- Seat for a drone's wing, and rim of the hatch ahead of it.
- Datum: x = 0 in the middle, y aft from the nose, in mm. The top face is at z = 134.
- It joins three frames: one with its rear face at y = 133 and slots at x = ±14; one from y = 372 to 375 with 14 wide tabs at x = ±18; one with its front face at y = 580 and slots at x = ±40.
- The sides meet the inside of the body shell.
- Wing bolts: M5 at (±40, 397) and (±40, 510), into tee nuts with 6.5 mm barrels. The front pair pulls up with 75 N each.
- Cover pegs, 4 mm: (0, 139), (±51, 326), (±51, 343).
- Two clips on the hatch, 16 wide at y = 255, snap under the edges of the opening at x = ±42.
- A battery 66 wide and 146 long sits below, from y = 163 to 309. It is raised 19, moved 12 aft and lifted out ahead of the wing. Electronics below the wing are fitted from above.
- Quantity: 120 a year.

All the interfaces lie in one plane, so a flat sheet does the job. I laser-cut it from 3 mm plywood, which is light, takes epoxy well and needs no tool. Tabs 14 mm wide set it in the front and rear frames, and slots take the middle frame's tabs.

The hatch opening is 84 mm wide at its widest, which leaves 9 mm on each side of the battery there. It narrows towards the nose with the body, so the battery moves 12 mm aft before it lifts out, and then has 2 mm on each side at its front end. Under the wing, overlapping cut-outs open the way to the electronics but leave wood round all four bolts. Their 6.6 mm holes take the tee nuts from below, so lift pulls each nut's flange against the sheet.

Peg holes are 4.4 mm, loose enough for covers that come off often. Corners of the main opening are rounded to 5 mm, because sharp ones would start cracks.

CAD program (build123d, mm):

```python
"""Deck. Rim of the hatch and seat of the wing."""

import functools
import math
from build123d import *

SIDES = (1, -1)  # left, right
PLAY = 0.2
BOND = 0.15
PLY = 3
POD_ROWS = [(40, 22, 80, 124, 2.0), (115, 50, 51, 143, 2.5), (220, 69, 28, 155, 3.0), (330, 75, 20, 162, 3.3), (440, 75, 19, 165, 3.4),
            (550, 70, 22, 160, 3.2), (680, 58, 44, 149, 2.8), (810, 51, 63, 143, 2.5), (920, 48, 72, 142, 2.4), (1020, 40, 82, 140, 2.2)]
WALL = 1.0
SEAM_DRAFT = 0.06
INSIDE = WALL + BOND
COWL_END = 115
HATCH_END = 336
LAP = 15
DECK_Z = 134
NOSE_FRAME_Y = COWL_END + LAP
MAIN_FRAME_Y = 372
REAR_FRAME_Y = 580
TAB = 14
TAB_X = 40
NOSE_TAB_X = 14
DECK_TAB_X = 18
HATCH_HALF = 42
HATCH_WAY = [(20, 146), (35, 174), (HATCH_HALF, 212), (HATCH_HALF, HATCH_END + 10)]
HATCH_DOWELS, FAIRING_DOWELS, DOWEL = [(0, 139), *[(side * 51, HATCH_END - 10) for side in SIDES]], [(side * 51, HATCH_END + 7) for side in SIDES], 4
SPAN = 2300
WING_Y = 352
BOX_Y = 101
BOLTS = [(x, y) for y in (45, 158) for x in (40, -40)]


def sin(degrees):
    return math.sin(math.radians(degrees))


def cos(degrees):
    return math.cos(math.radians(degrees))


def pod_outline(y, half, low, high, power, inset):
    """One section of the pod; both halves lean in from the seam for their draft."""
    middle, half, tall = (low + high) / 2, half - inset, (high - low) / 2 - inset
    turns = range(-90, 91, 15)
    reach = [(abs(cos(a)) ** power + abs(sin(a)) ** power) ** (-1 / power) for a in turns]
    flank = [(half * r * cos(a), middle + tall * r * sin(a) * (1 - SEAM_DRAFT * r * cos(a))) for r, a in zip(reach, turns)]
    return Wire([Edge.make_spline([Vector(side * x, y, z) for x, z in flank], parameters=list(range(len(flank)))) for side in SIDES])


@functools.cache
def pod_body(inset):
    return Solid.make_loft([pod_outline(*row, inset) for row in POD_ROWS])


def pod_room(plane, inset=INSIDE):
    """The inside of the pod where a plane cuts it, in that plane's coordinates."""
    return plane.to_local_coords((pod_body(inset) & Face.make_rect(SPAN, SPAN, plane)).face())


def tab_slots(*rows):
    """Slots for a pair of tabs; each row is x, the tabs' front face in y (called z here) and their thickness."""
    with BuildSketch() as slots:
        for x, z, thick in rows:
            with Locations(*{(side * x, z + thick / 2) for side in SIDES}):
                Rectangle(TAB + PLAY, thick + PLAY)
    return slots.sketch


def floor_outline(z, front, rear, front_tabs, rear_tabs):
    """A floor that fills the pod at height z between two frames, with its tabs."""
    with BuildSketch() as floor:
        add(pod_room(Plane.XY.offset(z)))
        with Locations((0, (front + PLY + rear) / 2)):
            Rectangle(200, rear - front - PLY, mode=Mode.INTERSECT)
        with Locations(*[(side * x, y + PLY / 2) for x, y in ((front_tabs, front), (rear_tabs, rear)) for side in SIDES]):
            Rectangle(TAB, PLY)
    return floor.sketch


with BuildPart() as deck:
    with BuildSketch(Plane.XY.offset(DECK_Z)):
        add(floor_outline(DECK_Z, NOSE_FRAME_Y, REAR_FRAME_Y, NOSE_TAB_X, TAB_X))
        with BuildSketch(mode=Mode.SUBTRACT) as way:
            Polygon(*HATCH_WAY, *[(-x, y) for x, y in reversed(HATCH_WAY)], align=None)
            with Locations((0, (MAIN_FRAME_Y + PLY + REAR_FRAME_Y) / 2)):
                Rectangle(60, REAR_FRAME_Y - MAIN_FRAME_Y - 20)
            with Locations((0, WING_Y + BOX_Y)):
                Rectangle(104, 84)
            fillet(way.vertices(), 5)
        add(tab_slots((DECK_TAB_X, MAIN_FRAME_Y, PLY)), mode=Mode.SUBTRACT)
        with Locations((0, REAR_FRAME_Y - 31)):
            RectangleRounded(96, 42, 8, mode=Mode.SUBTRACT)
        with Locations((0, MAIN_FRAME_Y - 11)):
            SlotOverall(96, 12, mode=Mode.SUBTRACT)
        with Locations(*HATCH_DOWELS, *FAIRING_DOWELS):
            Circle(DOWEL / 2 + PLAY, mode=Mode.SUBTRACT)
        with Locations(*[(x, WING_Y + y) for x, y in BOLTS]):  # barrels of M5 tee nuts
            Circle(3.3, mode=Mode.SUBTRACT)
    extrude(amount=-PLY)

result = deck.part
```
